This plate closes the motor of a robot's wrist joint and holds the shaft's rear bearing, which takes 40 N of thrust either way. Datum: the motor housing's rear face, outwards positive.

- Motor housing: 50.04 mm bore; four M3 threads on a 56 mm circle from 70°. The winding ends at −3.
- Bearing: 20 × 27 × 4, from +1 to +5.
- Brake: 44 mm, seated at +5, covers the bearing's outer ring; three M2 screws on a 40 mm circle from 0°.
- Bridge: a cup with a 47 mm bore, also at +5; four M2.5 screws on a 54 mm circle from 30°. Four windows 27 mm wide, centred at −7.5°, 82.5°, 172.5° and 262.5°, open its wall from +5 to +27 for screw heads, studs and wires.
- Encoder: three M2.5 studs on that circle at −7°, 100° and 265°.
- Three motor wires leave at 180°, 23.5 mm out, in a grommet for a 6 mm slot.

A housing with a 62 mm bore slides over everything. The shaft must run within 0.02 mm of the motor housing's axis. 1,800 a year.

Centring comes first. The spigot is 50.07 mm for a 50.04 mm bore, so the four M3 screws draw it in and no play is left. It is 2.5 mm long and stops 0.5 mm short of the winding.

The plate is turned from 6061-T6, then drilled and notched. It is 5 mm thick and 61.4 mm across, which lets the 62 mm bore pass.

The bearing lies in a 27.01 mm seat. A shoulder 1.25 mm high takes thrust towards the motor, and the brake traps the ring from behind, so no retaining ring is needed in the plate.

A thin rim, 1 mm high, centres two neighbours at once: the brake inside it and the bridge outside. The M2 and M2.5 threads go right through, which gives the small screws the full thickness. An open 6 mm slot at the edge takes the grommet, so wires can be laid in sideways.

The part in build123d (millimetres):

```python
"""Small bearing plate. The motor housing's rear face, the datum, lies at z = 60; outwards is +z."""

from collections import namedtuple
from math import cos, radians, sin, tan
from types import SimpleNamespace as Size
from build123d import *

SLIP = 0.04
H6 = 0.01
PILOT = 2.5
PLATE_PRESS = 0.03  # interference of a bearing plate's spigot, which its four screws draw in
PITCH = {2: 0.4, 2.5: 0.45, 3: 0.5, 4: 0.7, 5: 0.8, 6: 1, 8: 1.25, 10: 1.5}
CLEAR = {2: 2.4, 2.5: 2.9, 3: 3.4, 4: 4.5, 5: 5.5, 6: 6.6, 8: 9}
COUNTERBORE = {2.5: 5, 3: 6, 4: 8, 5: 9, 6: 11}
DRILL_POINT = 140
SMALL = Size(
    name="Small", d=82, mouth=56, length=101, branch=45.5, ring_bore=65, cap_screws=4, cap_circle=72,
    wall=3.5, mouth_bore=77, rib=45, rib_top=50, pilot=62,
    rib_screw=(3, 10), rib_screws=4, rib_circle=68, rib_start=22.5, rib_dowel=157.5,
    neck=73, neck_bore=62, neck_length=13, neck_screw=(3, 10), neck_screw_at=8, lip=3,
    flange=2, pocket=34, web=3, collar=69, relief=36, cam_seal=(22, 28, 4),  # output flange
    gear_size=14, gear=15, spline=50, teeth=36.6, cam=35, race=22, race_d=54, rim=34.5, gear_end=39, gear_d=70,
    spline_screw=(3, 16), spline_starts=(0,), spline_circle=44, spline_seat=11, gear_screw=(3, 20), gear_screws=8, gear_circle=64, gear_seat=24,
    nose=26, nose_d=32, seal=(19, 27, 4), bearing_name="6704", bearing=(20, 27, 4), front=33, wave_strip=(1, 0.3), waves=3,
    stator_d=50, stator_bore=32, stack=45, stack_end=53, coil=4, coil_recess=0, rotor_bore=24, shaft_bore=12,
    plate=60, brake=65, plate_circle=56, brake_d=44, brake_end=76, brake_seat=18, brake_circle=40, brake_screw=(2, 16), snap_ring=(19.2, 22.7, 1.2),
    code_d=26, reader_d=38, tube=11, tube_bore=8, tube_bearing_name="6700", tube_bearing=(10, 15, 4), window=27, pad=8, cans=[(23.5, 4.5)],
    leg_screw=(2.5, 12), board_circle=54, board_hole=16, motor_at=25.5, lead_x=(-10.5, 4), phase_d=1.2,
    power_d=1.6, lay=2, drop=32.5, loop_x=dict(Bus=33, Power=41), loop_wide=15, loop_high=dict(Bus=(11, 23), Power=(13, 26)),  # harness
    gear_mean=14, gear_peak=36, torque=0.27, motor="0.9 Nm peak, 0.08 Nm/A", peak=28, holding="6 W, 0.4 Nm",
    grams=dict(flexspline=50, spline=45, cam=40, outer=150, inner=125, stator=75, rotor=20, brake=68, disc=15, code=6, reader=5))
PLATE_SCREW = (3, 10)
PLATE_START = 70
ABUTMENT = 2.5
PLATE_RIM = (3, 1)
READER_ANGLES = (-7, 100, 265)
READER_SCREW = (2.5, 6)
LEG_SCREW_START = 30
NOTCH = 6
DOWN = (0, 0, -1)
Hole = namedtuple("Hole", "at way d depth kind through head sink pitch", defaults=("drill", True, (0, 0), 0, 0))


def polar(radius, angle, z=0):
    return Vector(radius * cos(radians(angle)), radius * sin(radians(angle)), z)


def angles(count, start=0):
    return [start + 360 * k / count for k in range(count)]


def circle_of(diameter, count, start=0, z=0):
    return [polar(diameter / 2, a, z) for a in angles(count, start)]


def frame(origin, z, x=None):
    return Location(Plane(origin=origin, z_dir=z, x_dir=x))


def tapped(at, way, d, depth, through=False, head=(0, 0), pitch=None):
    return Hole(Vector(at), Vector(way), d, depth, "tap", through, head, 0, pitch or PITCH[d])


def passing(at, way, screw, depth, sunk=0):
    return Hole(Vector(at), Vector(way), CLEAR[screw], depth - sunk, head=(COUNTERBORE[screw], sunk) if sunk else (0, 0))


def pilot_drill(hole):
    """Diameter and depth of the drill that goes before a tap or reamer."""
    less, more = {"drill": (0, 0), "tap": (hole.pitch, 2 * hole.pitch), "ream": (0.2, 0.6)}[hole.kind]
    return hole.d - less, hole.head[1] + hole.depth + (0 if hole.through else more)


def bore(holes):
    """Takes the holes out of the part that is being built."""
    cutters = []
    for hole in holes:
        r, end, (core, deep) = hole.d / 2, hole.head[1] + hole.depth, pilot_drill(hole)
        mouth = [(r, -1)]
        if hole.sink:
            mouth = [(hole.sink / 2 + 1, -1), (r, hole.sink / 2 - r)]
        elif hole.head[1]:
            mouth = [(hole.head[0] / 2, -2.5), (hole.head[0] / 2, hole.head[1]), (r, hole.head[1])]
        end += 2 * hole.pitch * hole.through  # the tap runs out
        floor = [(0, end)] if hole.through else [(core / 2, end), (core / 2, deep), (0, deep + core / 2 / tan(radians(DRILL_POINT / 2)))]
        section = Face(Wire.make_polygon([(x, 0, z) for x, z in [(0, mouth[0][1]), *mouth, (r, end), *floor]]))
        cutters.append(frame(hole.at, hole.way) * Solid.revolve(section, 360, Axis.Z))
    add(cutters, mode=Mode.SUBTRACT)


def contour(corners):
    """A closed outline as lines (two points) and arcs (three). A corner's third number is its chamfer or, if negative, its radius."""
    pieces = []
    for before, here, after in zip(corners[-1:] + corners[:-1], corners, corners[1:] + corners[:1]):
        p, size = Vector(here[:2]), here[2] if len(here) > 2 else 0
        a, b = (Vector(before[:2]) - p).normalized(), (Vector(after[:2]) - p).normalized()
        half = radians(a.get_angle(b) / 2)
        if size < 0:
            pieces.append([p - a * size / tan(half), p - (a + b).normalized() * size * (1 / sin(half) - 1), p - b * size / tan(half)])
        else:
            pieces.append([p + a * size, p + b * size] if size else [p])
    return [run for one, two in zip(pieces, pieces[1:] + pieces[:1]) for run in (one, [one[-1], two[0]]) if (run[0] - run[-1]).length > 1e-6]


def outline(corners, plane=Plane.XY):
    with BuildSketch(plane, mode=Mode.PRIVATE) as sketch:
        with BuildLine():
            for run in contour(corners):
                Line(*run) if len(run) == 2 else ThreePointArc(*run)
        make_face()
    return sketch.sketch


def half_section(outside, inside=None):
    """Corners (radius, z) of a round piece, from its outside and its bore as (diameter, z), each with z rising."""
    inside = inside or [(0, outside[0][1]), (0, outside[-1][1])]
    return [(d / 2, *rest) for d, *rest in outside + inside[::-1]]


def turn(outside, inside=None, mode=Mode.ADD):
    revolve(outline(half_section(outside, inside), Plane.XZ), Axis.Z, mode=mode)


def sleeve(outer, inner, low, high, mode=Mode.ADD):
    turn([(outer, low), (outer, high)], [(inner, low), (inner, high)], mode)


def rear_z(s):
    """The rear bearing is the fixed one: outer ring between the plate's shoulder and the brake, inner ring between the shaft's shoulder and a snap ring."""
    return s.brake - s.bearing[2]


def bearing_plate_section(s):
    """Its rim centres the brake inside and the bridge outside."""
    outer, spigot = s.bearing[1] + H6, s.stator_d + SLIP + PLATE_PRESS
    rim, low, top = s.brake_d + PLATE_RIM[0] - SLIP, s.plate - PILOT, s.brake + PLATE_RIM[1]
    return ([(spigot, low, 0.3), (spigot, s.plate), (s.pilot - 0.6, s.plate, 0.3), (s.pilot - 0.6, s.brake, 0.3), (rim, s.brake), (rim, top, 0.3)],
            [(outer - ABUTMENT, low, 0.3), (outer - ABUTMENT, rear_z(s)), (outer, rear_z(s)), (outer, s.brake, 0.3), (s.brake_d + SLIP, s.brake), (s.brake_d + SLIP, top, 0.3)])


def leg_points(s, z):
    return circle_of(s.board_circle, 4, LEG_SCREW_START, z)


def reader_points(s, z):
    return [polar(s.board_circle / 2, a, z) for a in READER_ANGLES]


def bearing_plate_holes(s):
    thick = s.brake - s.plate
    return dict(plate=[passing(p, DOWN, PLATE_SCREW[0], thick) for p in circle_of(s.plate_circle, 4, PLATE_START, s.brake)],
                brake=[tapped(p, DOWN, s.brake_screw[0], thick + PILOT - s.coil_recess, True) for p in circle_of(s.brake_circle, 3, 0, s.brake)],
                bridge=[tapped(p, DOWN, s.leg_screw[0], thick, True) for p in leg_points(s, s.brake)],
                reader=[tapped(p, DOWN, READER_SCREW[0], thick, True) for p in reader_points(s, s.brake)])


def motor_lead_radius(s):
    return (s.brake_d + s.stator_d) / 4


def coil_recess_sizes(s):
    """Outside and inside of the ring, between spigot and bearing boss, in which the end turns of a long stator lie."""
    return s.stator_d - 3, s.stator_bore - 1


def every(holes):
    return [hole for some in holes.values() for hole in some]


s = SMALL

with BuildPart() as part:
    turn(*bearing_plate_section(s))
    if s.coil_recess:
        sleeve(*coil_recess_sizes(s), s.plate - PILOT, s.plate - PILOT + s.coil_recess, Mode.SUBTRACT)
    with BuildSketch(Plane.XY.offset(s.brake + PLATE_RIM[1])):  # way for the motor lead
        with Locations((-motor_lead_radius(s) - 10, 0)):
            SlotCenterToCenter(20, NOTCH)
    extrude(amount=-10, mode=Mode.SUBTRACT)
    bore(every(bearing_plate_holes(s)))

result = part.part
```
